Under the handle end of a polished wooden tea cart run two small swivelling wheels. This brief covers the wheel body without its tyre.

- It turns on a fixed brass sleeve, 10 mm in diameter and 19.8 long, whose axis is 39 mm above the ground.
- The fork's slot is 20 mm wide. Its round top is 81 mm above the ground.
- The tyre is a ring of 9.5 mm rubber cord, made a tenth short, so that it is stretched on and cemented. It alone may touch the ground, and it must not roll off when the wheel swivels under load.
- Each wheel carries 85 N at worst, at walking pace, over parquet, rugs and 10 mm sills.
- The wheel is in view and should match the cart's wood.
- Two per cart, so 240 a year.

With the axis 39 mm up, tyre and body together make a 78 mm wheel. I give the body a diameter of 71 mm, so the cord stands 3.5 mm proud and the wood stays off the ground.

The groove is 9 mm wide and 5.5 deep with a round bottom. The cord thins to 9.5 × √0.9 = 9.0 mm as it is stretched on, so it just fills the groove. Its stretch and the cement hold it there, and more than half of the cord lies inside. At 18 mm the body is thick enough to leave a 4.5 mm wall on each side of the groove, and it has 1.8 mm of side play on the sleeve.

Mahogany matches the cart. The disc is routed from a board with the grain in the wheel's plane, then bored and grooved in one chucking so that the tyre runs true. The bore is 10.5 mm, loose enough to turn if the wood swells a little. The load presses it with only 85/(10 × 18) = 0.5 MPa, so bare wood on brass will do. The rim's edges are rounded to 3 mm.

The part in FreeCAD (millimetres):

```python
"""Caster wheel, drawn lying flat: its axis is Z, and the origin is its centre, which is 39 mm above the ground on the cart."""

import FreeCAD as App
import Part
from FreeCAD import Vector

CASTER_T = 18
CASTER_RIM = 35.5
CASTER_EDGE = 3
CASTER_GROOVE, CASTER_GROOVE_DEPTH = 9, 5.5  # fits 3/8 inch tyre cord, which thins to 9 as it is stretched on
SLEEVE = 10  # the wheel runs on it, and it holds the cheeks apart when the pin is screwed tight

# round-bottomed groove, open past the rim
r = CASTER_GROOVE / 2
x = CASTER_RIM - CASTER_GROOVE_DEPTH + r
x_out = CASTER_RIM + CASTER_GROOVE_DEPTH
sides = Part.makePolygon([
    Vector(x, 0, r),
    Vector(x_out, 0, r),
    Vector(x_out, 0, -r),
    Vector(x, 0, -r),
])
bottom = Part.Arc(Vector(x, 0, -r), Vector(x - r, 0, 0), Vector(x, 0, r)).toShape()
profile = Part.Face(Part.Wire(sides.Edges + [bottom]))
groove = profile.revolve(Vector(0, 0, 0), Vector(0, 0, 1), 360)

wheel = Part.makeCylinder(CASTER_RIM, CASTER_T, Vector(0, 0, -CASTER_T / 2))
rims = [e for e in wheel.Edges if isinstance(e.Curve, Part.Circle)]
wheel = wheel.makeFillet(CASTER_EDGE, rims)

bore = Part.makeCylinder((SLEEVE + 0.5) / 2, CASTER_T + 2, Vector(0, 0, -CASTER_T / 2 - 1))

result = wheel.cut(groove).cut(bore)
Part.show(result)
```
